- Upper half of a fixed housing round a robot forearm's turning neck. It shields a coil of motor leads from spatter and contains it.
- Datum: the elbow's front face, on the neck's axis.
- Elbow face: 78 mm radius; M3 threads on a 149 mm circle at 22.5, 67.5, 112.5 and 157.5° from horizontal. Inside that circle, twelve M4 screw heads stand 2 mm out of the face, out to 68.5 mm from the axis.
- Neck: 40 mm radius, turns ±150°. Its root flange is 66 mm in radius; a collar of 71 mm radius starts at 130 mm.
- Coil: 13 mm bundle, 3.5 turns at 53 mm mean radius, from 32 to 92 mm.
- The leads come in from above, 32 mm forward and 53 mm to the right, through a grommet for a 20 mm hole.
- The lower half meets it at axis height, with 4.5 mm holes at 114 mm forward, 76 mm each side.
- 4,000 a year.

The coil sets the inside. When the neck unwinds it by 150°, 3.5 turns become 3.08, and the mean radius grows to 53 × 3.5 / 3.08 = 60 mm. With half the bundle that is 67 mm, so the shell's inner radius is 68.5 mm. This also clears the root flange by 2.5 mm. Over the first 2.4 mm from the elbow the radius is 69.5 mm, which clears the M4 screw heads by 1 mm.

A half shell open downward suits die casting in A380: thin, tough against spatter, and repeatable at 4,000 a year. The wall is 2.5 mm. The round sides release by themselves; the flange's front and the shell's open end have 0.6° of draft. The flange's back has to sit flat on the elbow, but cast square over its 78 mm of height it would drag in the die. So it is cast with 0.6° too and 0.5 mm of stock, together 78 × tan 0.6° + 0.5 = 1.3 mm at the seam, and then milled flat.

A 4 mm flange takes the four M3 screws. The shell stops 1 mm short of the turning collar. A hollow tower on the right rises to 66 mm above the axis and holds the grommet in a 6 mm roof, so the leads drop in along the coil's tangent. Two ears tapped M4 draw the lower half up.

The part in CadQuery (millimetres):

```python
"""Upper neck cover.

X runs forward along the neck's axis, Y to the left, Z up; the elbow's front face lies at x = 208.
"""

import math
import cadquery as cq

DRAFT = 1.5
CLEAR = {3: 3.4}
ROLL_R = 78
ROLL_FRONT = 208
COLLAR_X = 338
SHROUD_R, SHROUD_FLANGE, SHROUD_CIRCLE, SHROUD_EARS = 71, 4, 149, [(322, -76), (322, 76)]  # the neck's cover
SHROUD_DRAFT = 0.6
COIL_R = 53
COIL_X = 240
COIL_INLET_Z = 66
COVER_WALL = 2.5
LEAD_GROMMET = (20, 13)

end, inner = COLLAR_X - 1, SHROUD_R - COVER_WALL


def half_round(r, front):
    """A half cylinder from the flange's back forward, with draft on its front."""
    lean = 90 * math.tan(math.radians(SHROUD_DRAFT))
    block = (
        cq.Workplane("XZ")
        .polyline([(ROLL_FRONT, 0), (front, 0), (front - lean, 90), (ROLL_FRONT, 90)])
        .close()
        .extrude(100, both=True)
    )
    rod = cq.Workplane("YZ", origin=(ROLL_FRONT - 1, 0, 0)).circle(r).extrude(front - ROLL_FRONT + 2)
    return block.intersect(rod)


# the outside
cover = half_round(ROLL_R, ROLL_FRONT + SHROUD_FLANGE).union(half_round(SHROUD_R, end))

for x, y in SHROUD_EARS:
    ear = (
        cq.Workplane("XY", origin=(x, y - math.copysign(3.5, y), 0))
        .slot2D(19, 12, 90)
        .extrude(8, taper=DRAFT)
        .faces(">Z")
        .edges()
        .fillet(1)
    )
    cover = cover.union(ear)

# ribs along the seam
rib_back, rib_front = ROLL_FRONT + 1, SHROUD_EARS[0][0]
ribs = (
    cq.Workplane("XY", origin=((rib_back + rib_front) / 2, 0, 0))
    .rect(rib_front - rib_back, 2 * (SHROUD_R + 3))
    .extrude(COVER_WALL, taper=3)
    .faces(">Z")
    .edges("|X")
    .fillet(0.8)
)
cover = cover.union(ribs)

coil_inlet = (
    cq.Workplane("XY", origin=(COIL_X, -COIL_R, 1))
    .circle(16)
    .extrude(COIL_INLET_Z - 1, taper=DRAFT)
    .faces(">Z")
    .edges()
    .fillet(1)
)
cover = cover.union(coil_inlet)

# the room under it
room = (
    cq.Workplane("XY")
    .polyline([
        (ROLL_FRONT - 1, 0),
        (ROLL_FRONT - 1, inner + 1),
        (ROLL_FRONT + 2.4, inner + 1),
        (ROLL_FRONT + 2.9, inner),
        (end + 1, inner),
        (end + 1, 0),
    ])
    .close()
    .revolve(360, (0, 0, 0), (1, 0, 0))
)
coil_room = (
    cq.Workplane("XY", origin=(COIL_X, -COIL_R, 0))
    .circle(13.5)
    .extrude(COIL_INLET_Z - 6, taper=DRAFT)
    .faces(">Z")
    .edges()
    .fillet(1)
)
grommet_hole = (
    cq.Workplane("XY", origin=(COIL_X, -COIL_R, COIL_INLET_Z - 7))
    .circle(LEAD_GROMMET[0] / 2)
    .extrude(7, taper=1)
)
cover = cover.cut(room).cut(coil_room).cut(grommet_hole)

# flange screws
flange_screws = (
    cq.Workplane("YZ", origin=(ROLL_FRONT, 0, 0))
    .polarArray(SHROUD_CIRCLE / 2, 22.5, 135, 4)
    .circle(CLEAR[3] / 2)
    .extrude(SHROUD_FLANGE + 1)
)

# ear screws, M4
ear_screws = cq.Workplane("XY").pushPoints(SHROUD_EARS).circle(4 / 2).extrude(10)

result = cover.cut(flange_screws).cut(ear_screws)
```
